One end of a hose reel turns on this axle, and two oil flows pass through it. All distances run outward from the outer face of the reel's 6.35 mm end plate, to which it is welded.

- Plate bore 50.4 mm.
- A slip ring with a 50 mm bore sits from 55.65 to 89.65 mm.
- UCP210 bearing, bore 50 mm, centred at 121.65 mm; load 3.5 kN. This end carries no drive torque.
- A rotary union screws into the end at 161.65 mm with G3/4. Its 12 mm inner pipe runs on along the axis to 10 mm inside the plate's face and seals there with an O-ring.
- Return oil, up to 5 MPa, flows round that pipe. It comes from a G3/4 coupling with a 32 mm hexagon, pointing radially along a spoke.
- Drain oil enters the inner pipe from a G3/8 fitting inside the drum, on the axis.
- 40 a year.

Everything lies on one axis except one port, so I turn it from S355 bar, which also welds well to the plate.

The journal is 49.98 mm for bearing and slip ring. At its root the bearing's 3.5 kN acts 66.65 mm out: 233 N m on 11,500 mm3, or 20 MPa. A 24.5 mm bore leaves an annulus round the 12 mm pipe for the return oil.

A G3/4 port needs more metal than the journal has, so there is an 82 mm collar. It ends at 55 mm, just short of the slip ring. The port sits 35 mm from the plate, which leaves room for a socket on the hexagon. Its seal needs a flat face, so I mill one 36 mm from the axis, but leave the first 10 mm round for the weld.

Inward, a 50 mm spigot centres the axle in the plate and runs on 34 mm. That holds 18 mm of G3/8 thread and then the 12 mm bore in which the pipe seals. The pipe enters that bore at the foot of the 24.5 mm bore. A sharp edge there could cut its O-ring and let return oil into the drain, so the 12 mm bore starts with a smooth lead-in, from 14 mm down to 12 mm over a length of 3 mm. That leaves 11 mm of straight bore round the pipe's end for the ring.

The model, in OpenSCAD:

```openscad
// Near stub axle. The return oil flows round the union's inner pipe; that pipe takes the drain from the G3/8 inside the drum.

$fn = 96;
eps = 0.01;

T6 = 6.35;
// oil ports G3/8 and G3/4, ISO 228
G38 = 16.66;
G34 = 26.44;
PORT_DEPTH = 18;
REEL_Y = [253, 877];
COLLAR_D = 82;
COLLAR_L = 55;
NEAR_END = 85;
// from the end plate: the collar's port, with room for a socket, and the round that is left for the weld
PORT_OUT = 35;
WELD_LAND = 10;
STUB_D = 49.98;
STUB_BORE = 24.5;
STUB_FLAT = 36;
STUB_SPIGOTS = [34, 8];
INNER_PIPE = 12;
LEAD_IN = [1, 3];  // of the bore that the pipe's O-ring enters: on the radius, and along the axis

NEAR_STUB_L = REEL_Y[0] - T6 - NEAR_END;
STUB_TIP = 6 - STUB_BORE / 2 * tan(20);  // where the drill's point ends
LEAD_IN_END = STUB_TIP + (INNER_PIPE / 2 + LEAD_IN[0]) * tan(20) - LEAD_IN[1];  // the lead-in starts on the drill's cone, and the straight bore here

// z = 0 seats on the end plate's outer face, and z points outward. Oil runs from the G3/4 in its collar, which has a flat for the seal, to the one in its end.
module stub_axle(length, spigot) {
    r = COLLAR_D / 2;
    seat = STUB_D / 2;
    outside = [
        [0, -spigot], [24, -spigot], [25, 1 - spigot], [25, 0],
        [r - 1, 0], [r, 1], [r, COLLAR_L - 1], [r - 1, COLLAR_L],
        [seat, COLLAR_L], [seat, length - 1], [24, length]
    ];
    bore = [
        [G34 / 2, length], [G34 / 2, length - PORT_DEPTH],
        [STUB_BORE / 2, length - PORT_DEPTH], [STUB_BORE / 2, 6], [0, STUB_TIP]
    ];
    difference() {
        rotate_extrude() polygon(concat(outside, bore));

        // along a spoke
        translate([-STUB_FLAT, 0, PORT_OUT]) rotate([0, -90, 0]) {
            translate([-(PORT_OUT - WELD_LAND), -r - eps, 0])
                cube([2 * (PORT_OUT - WELD_LAND), COLLAR_D + 2 * eps, r - STUB_FLAT + eps]);
            translate([0, 0, -PORT_DEPTH])
                cylinder(d = G34, h = PORT_DEPTH + eps);
            translate([0, 0, -(STUB_FLAT - 6)])
                cylinder(r = 8, h = STUB_FLAT - 6);
        }
    }
}

difference() {
    stub_axle(NEAR_STUB_L, STUB_SPIGOTS[0]);

    translate([0, 0, -STUB_SPIGOTS[0] - eps]) {
        cylinder(d = G38, h = PORT_DEPTH + eps);
        cylinder(d = INNER_PIPE, h = STUB_SPIGOTS[0] + 6 + eps);
    }

    // the lead-in; the cutter's upper half is in the open bore
    translate([0, 0, LEAD_IN_END])
        cylinder(r1 = INNER_PIPE / 2, r2 = INNER_PIPE / 2 + 2 * LEAD_IN[0], h = 2 * LEAD_IN[1]);
}
```
